Direct-drive shaft for an underwater thruster: motor at the dry end, propeller in pool water. Distances run from the propeller end.

- Propeller: 5 mm bore, 6.4 to 24 mm, driven by a 2 mm cross pin at 21.5. It is plastic, so its M4 lock nut must not squeeze it; the nut's washer seats at 7, in a recess in the propeller's front that goes down to 7.2.
- Two lip seals for a 6 mm shaft, 25.3 to 38.3.
- Two 6 × 15 × 5 bearings, 40 to 45 and 50.5 to 55.5. Their outer rings are held. The shaft must pass thrust to them both ways.
- Metal rotor hub: 5 mm bore, 60.5 to 67.3, 2 mm cross pin at 62.5, clamped by an M4 lock nut behind it. Nothing may reach past 74.

Speed is 3,000 rpm, peak torque 0.28 N m and thrust up to 18 N. Nuts are tightened to 0.5 N m. We need eight a year.

Pool water and sliding seals decide the material: 316 stainless, turned and ground, with hard chrome on the seal track alone, because 316 is soft under a lip.

An 8 mm collar between the bearings takes thrust either way. The journals are 6.005 mm. The track is 5.95 mm, so the front bearing slides over it without scratching it, and a taper leads the lips on.

At the front a 4.94 mm seat ends in a shoulder at 7 mm. The nut clamps its washer there, so the plastic propeller carries no preload. At the rear the 4.98 mm seat ends 0.4 mm inside the hub, so that nut does clamp the metal hub against the journal's shoulder.

Each M4 thread ends in a 3 mm relief, the thinnest section. The nut's pull there is about 0.5 / (0.2 × 0.004) = 625 N, or 88 MPa over 7.1 mm². Thrust adds 2.5 MPa.

The part in CadQuery (millimetres):

```python
"""Shaft. Its propeller end lies at z = -3 and its motor end at z = -77, so a distance d from the propeller end is at z = -3 - d."""

import cadquery as cq

BEARING_BORE = 6
BEARING_W = 5
BEARING_SEATS = (-48, -58.5)  # rear faces
SPACER_Z = BEARING_SEATS[1] + BEARING_W
SPACER_L = BEARING_SEATS[0] - SPACER_Z
STACK_L = 8
STACK_Z = -75
ROTOR_L = 12
ROTOR_Z = STACK_Z + (STACK_L - ROTOR_L) / 2
HUB_BORE = 5
HUB_FLANGE_T = 1.5
HUB_FRONT = ROTOR_Z + ROTOR_L + HUB_FLANGE_T
HUB_NUT_Z = -70.3
HUB_PIN_Z = HUB_FRONT - 2
SHAFT_TIP, SHAFT_THREAD, SHAFT_RELIEF_D, SHAFT_RELIEF_W = -3, 4, 3, 1.1
SHAFT_COLLAR_D, SHAFT_HUB_D = 8, HUB_BORE - 0.02
HUB_SEAT_END, SHAFT_REAR = HUB_NUT_Z + 0.4, ROTOR_Z  # the nut clamps the hub on the shoulder
JOURNAL_D = BEARING_BORE + 0.005  # k5
TRACK_D, TRACK_END = BEARING_BORE - 0.05, -42.5  # the lips' chromed track, h11: the front bearing passes it without a scratch
PROP_REAR = -27
PROP_BORE = 5
PROP_SEAT_D, PROP_SEAT_END = PROP_BORE - 0.06, -10  # the nut clamps its washer on this shoulder, so that nylon and pin carry no preload
PIN_D = 2
PIN_Z = -24.5


def half_section(*points):
    """A closed outline of (radius, z) points, to revolve about z."""
    return cq.Workplane("XZ").polyline(points).close()


def band(inner_d, outer_d, z, length):
    """The section of a bore, groove or collar."""
    return half_section((inner_d / 2, z), (outer_d / 2, z), (outer_d / 2, z + length), (inner_d / 2, z + length))


tip, seat, track, journal, collar, hub = SHAFT_THREAD / 2, PROP_SEAT_D / 2, TRACK_D / 2, JOURNAL_D / 2, SHAFT_COLLAR_D / 2, SHAFT_HUB_D / 2
collar_front, collar_rear = SPACER_Z + SPACER_L, SPACER_Z
shaft = half_section(
    (0, SHAFT_TIP), (tip - 0.5, SHAFT_TIP), (tip, SHAFT_TIP - 0.5), (tip, PROP_SEAT_END), (seat, PROP_SEAT_END), (seat, PROP_REAR), (track, PROP_REAR - 1.5),
    (track, TRACK_END), (journal, TRACK_END), (journal, collar_front), (collar, collar_front), (collar, collar_rear), (journal, collar_rear), (journal, HUB_FRONT + 0.2),
    (journal - 0.2, HUB_FRONT), (hub, HUB_FRONT), (hub, HUB_SEAT_END + 0.3), (hub - 0.3, HUB_SEAT_END), (tip, HUB_SEAT_END), (tip, SHAFT_REAR + 0.5), (tip - 0.5, SHAFT_REAR),
    (0, SHAFT_REAR),
).revolve(360, (0, 0), (0, 1))
for z in (PROP_SEAT_END, HUB_SEAT_END - SHAFT_RELIEF_W):
    shaft = shaft.cut(band(SHAFT_RELIEF_D, SHAFT_COLLAR_D, z, SHAFT_RELIEF_W).revolve(360, (0, 0), (0, 1)))
pins = cq.Workplane("YZ").pushPoints([(0, PIN_Z), (0, HUB_PIN_Z)]).circle(PIN_D / 2).extrude(SHAFT_COLLAR_D / 2, both=True)

result = shaft.cut(pins)
```
